Inductive switches tell the manipulator's controller that the cross or lift axis has run past its range. This is the target they see. There are four a unit, 240 a year, and one design for both axes.

Each switch has a 20 mm square sensing face and an 8 mm range. It passes parallel to the surface the target stands on: 40 mm above it on the beam, 38 mm on the column. Both surfaces are steel, at least 15 mm thick, and can be tapped. The switch comes from one side on one axis and from another on the other, and the target must trip it at the same distance however it is turned. Oil mist, no load.

A round target has no wrong way to be fitted, so it trips the switch at the same point at any angle. I turn it from 30 mm S235 bar, since such switches have their full range on mild steel, and zinc plate it.

At 35 mm long it passes the switches at 5 mm on the beam and 3 mm on the column, both inside the 8 mm range. One length therefore serves both axes.

A single M8 screw goes through the middle. Its head is sunk 15 mm into the end, which leaves it 7 mm below the face and out of the switch's way. The remaining 20 mm under the head lets an M8 × 30 screw reach 10 mm into the base. The rim has a 1 mm chamfer.

CAD program (CadQuery, mm):

```python
"""Switch dog."""

import cadquery as cq

CLEARANCE = {3: 3.4, 4: 4.5, 5: 5.5, 6: 6.6, 8: 9, 10: 11, 12: 13.5}  # ISO 273 medium
COUNTERBORE = {3: 6, 4: 8.5, 5: 9.5, 6: 11, 8: 15, 10: 17.5, 12: 20}
LEAD_IN = 0.5
DOG_D, DOG_L, PEG_GRIP = 30, 35, 20  # the dogs pass the cross switches at 5 and the lift switches at 3

d = DOG_D
length = DOG_L

stop = (
    cq.Workplane("XY")
    .circle(d / 2)
    .extrude(length)
    .faces(">Z")
    .edges()
    .chamfer(2 * LEAD_IN)
    .faces(">Z")
    .workplane(origin=(0, 0, length))
    .cboreHole(CLEARANCE[8], COUNTERBORE[8], length - PEG_GRIP)
)

result = stop
```
